Everything the rider does at a scooter's handlebar reaches the fork through this shaft. Heights are from the top of the fork's crown.

- Fork crown: 3 mm steel with a 22.2 mm hole.
- Lower headset race: 26.4 mm bore, pressed on, its underside at 5.5 mm.
- Upper race and locknut: 1 inch thread, 24 to the inch, from 99.5 to 121 mm.
- The stem, a slit steel tube of 25.6 mm bore, stands on the locknut and is clamped round the shaft.
- The handlebar's tube slides down inside the stem to 184.5 mm at its lowest setting. The shaft's end must stop it 2 mm further down.
- Load: 200 N across the handlebar, 690 mm above the upper ball ring, which lies at 101 mm. One and a half times this must leave no bend.
- 40,000 needed a year.

The headset fixes the outside, so strength has to come from the bore. At the upper balls the bending is 200 N x 0.69 m, or nearly 140 N·m, on a thread with a root of about 24.1 mm. A light tube with a 22.2 mm bore would see about 360 MPa there, just past the yield of S355. With a 16.6 mm bore it is about 130 MPa, and one and a half times the load is safe.

The shaft is turned from thick S355 tube. Its foot is 28.6 mm in diameter, and its upper face carries the lower race. The race's seat is 0.08 mm oversize for the press fit, and a short cone above it leads the race on. Below the foot a 22 mm spigot passes through the crown and ends flush, so it can be welded above and below.

The thread runs 90 mm down from the top, past the upper race. The end is at 182.5 mm, where it stops the handlebar, and gives the stem 61 mm to hold.

The part in CadQuery (millimetres):

```python
"""Steerer. The top of the fork's crown is at z = 92.5, so heights here are 92.5 more than in the brief."""

import cadquery as cq

DROPOUT_T = 3
CROWN_Z = 92.5
SPIGOT_D = 22
HEAD_Z = 107.5
STEERER_D = 25.4
CROWN_SEAT = 26.4
STEERER_TOP = 275
STEERER_BORE = 16.6
STEERER_FOOT = 28.6
PRESS = 0.08
RACE_H = 9.5

SEAT_Z, STEERER_END = HEAD_Z - RACE_H, CROWN_Z - DROPOUT_T
STEERER = [(STEERER_D / 2 - 0.8, STEERER_TOP), (STEERER_D / 2, STEERER_TOP - 0.8), (STEERER_D / 2, SEAT_Z + 9), ((CROWN_SEAT + PRESS) / 2, SEAT_Z + 7),
           ((CROWN_SEAT + PRESS) / 2, SEAT_Z), (STEERER_FOOT / 2, SEAT_Z), (STEERER_FOOT / 2, CROWN_Z)]

steerer = (
    cq.Workplane("XZ")
    .polyline([*STEERER, (SPIGOT_D / 2, CROWN_Z), (SPIGOT_D / 2, STEERER_END), (STEERER_BORE / 2, STEERER_END), (STEERER_BORE / 2, STEERER_TOP)])
    .close()
    .revolve(360, (0, 0, 0), (0, 1, 0))
)

result = steerer
```
